Infrared sensors look out through the front bumper of a round robot vacuum. Their openings need a cover that the beams can pass and the eye cannot. Origin: robot centre on the floor, y forward.

- Seat: a recess round the bumper's front half, from z 44 to 74 mm, ending at y = 6 on both sides. Its floor has a radius of 172.0 mm at the bottom and 171.1 mm at the top.
- The bumper's outside lies at radius 174.2 mm below the recess and 173.3 mm above it. Nothing may stand proud of it.
- Sensors: at 0°, ±13°, ±26° and ±52° from straight ahead, between z 57 and 69 mm.
- Use: knocks against furniture at up to 0.3 m/s, scuffing, household cleaners.
- Quantity: 300,000 a year.

Polycarbonate with a dye that is black to the eye passes near infrared, and it survives knocks that would crack acrylic. One continuous band covers all seven openings, so there are no separate windows to align.

It is 2.2 mm thick, which brings it flush with the bumper, and the recess floor backs it against blows. Its height is 29.7 mm, leaving 0.15 mm above and below, and each end stops 0.2 mm short. It is bonded in.

The recess leans inward by 0.9 mm over its 30 mm height, about 1.7°. I let both faces of the band follow that lean, and it serves as the mould's draft. Because the band ends just ahead of the half circle, it goes on straight from the front without being spread. A wide gate sits in the middle of the lower edge, away from the ends.

The part in FreeCAD (millimetres):

```python
"""Window band."""

import FreeCAD as App
import Part
from FreeCAD import Vector

BAND_TOP, BAND_LOW, BAND_T, BAND_END = (173.3, 74), (174.2, 44), 2.2, 6  # the dark window


def make_window_band(play=0.15):
    """Black to the eye, it lets the proximity sensors' infrared through."""
    (r0, z0), (r1, z1) = BAND_LOW, BAND_TOP
    base = Vector(0, 0, z0 + play)
    height = z1 - z0 - 2 * play
    outer = Part.makeCone(r0, r1, height, base)
    inner = Part.makeCone(r0 - BAND_T, r1 - BAND_T, height, base)
    y0 = BAND_END + 0.2
    block = Part.makeBox(400, 200 - y0, 200, Vector(-200, y0, -100))
    return outer.cut(inner).common(block)


result = make_window_band()
Part.show(result)
```
